Above the azimuth drive of a gimbal, a 65 g slip ring has to stand still on the axis, carried by two posts with M3 threads at radius 53.75, at 112.5° and 292.5°. The slip ring has a 22 mm spigot 3 mm long and a flange with three M3 clearance holes on 35 mm; 19.5 mm below the post tops a belt, 40 mm across at the axis and narrowing to 17 mm, runs from the axis to a motor at 0°, 58.9 mm out, whose 32 mm brake rises 1 mm above those tops, and loose cables lie overhead. Once all this is in place, a driver still needs a 7.6 mm way from above to six screws on a 72 mm circle at 30°, 90° and so on, and a cable plug with an 8 x 6 mm foot must find a place; 20 a year.

The bridge itself is threaded, which saves three nuts under the slip ring. At 4 mm thick it gives each M3 x 6 screw seven turns, and it takes the whole 3 mm spigot. It is cut from flat 6061 sheet, then drilled and tapped.

A 43 mm disc carries the slip ring, and one bar, 14 mm wide, runs across it from post to post. The nearest screws on the 72 mm circle lie 13.8 mm from the bar's centre line, so the driver's way stays free by 3 mm. The bar also has room for the plug's foot.

A tongue 27 mm wide reaches toward the motor, to keep cables off the belt there. It fits between the screws at ±30°, and ends 41 mm from the axis, about 2 mm short of the brake.

At its root the tongue is wider, 37 mm from the disc to 26 mm from the axis. Each run of the belt leaves the disc 18 mm from the tongue's centre line, so a tongue of 27 mm throughout would wholly cover it only from 34 mm out, and a cable could drop onto it along some 22 mm. The wide root stays 1.5 mm clear of the driver's way, and leaves only 8 mm of each run open, where the belt stands out by less than 2 mm.

The model, in CadQuery:

```python
"""Slip ring bridge."""

import math
import cadquery as cq

CLEAR = {3: 3.4}

AZ_OUTER_D = 107.5
BRIDGE_WAY = 112.5
BRIDGE_T = 4
BRIDGE_W = 43
BRIDGE_TONGUE = (41, 27)
BRIDGE_ROOT = (26, 37)  # the tongue's root roofs the belt where it leaves the disc, short of the screws at 30 degrees
SLIP_PILOT_R = 11
SLIP_SCREWS_D = 35


def tab(length, width, radius):
    """A plate that reaches from the axis along +x, with rounded outer corners."""
    return (
        cq.Workplane("XY")
        .box(length, width, BRIDGE_T, centered=(False, True, False))
        .edges("|Z and >X")
        .fillet(radius)
    )


arms = cq.Workplane("XY").slot2D(AZ_OUTER_D + 14, 14, BRIDGE_WAY).extrude(BRIDGE_T)

part = (
    cq.Workplane("XY")
    .circle(BRIDGE_W / 2)
    .extrude(BRIDGE_T)
    .union(arms)
    .union(tab(*BRIDGE_TONGUE, 4))
    .union(tab(*BRIDGE_ROOT, 2))
)

# the inward corners all lie within 30 mm of the axis
part = (
    part.edges("|Z")
    .filter(lambda e: math.hypot(e.Center().x, e.Center().y) < 30)
    .fillet(2)
)

result = (
    part.faces(">Z")
    .workplane(origin=(0, 0, 0))
    .tag("top")
    .hole(2 * (SLIP_PILOT_R + 0.15))
    .workplaneFromTagged("top")
    .polarArray(AZ_OUTER_D / 2, BRIDGE_WAY, 360, 2)
    .hole(CLEAR[3])
    .workplaneFromTagged("top")
    .polarArray(SLIP_SCREWS_D / 2, BRIDGE_WAY, 360, 3)
    .hole(3)
)
```
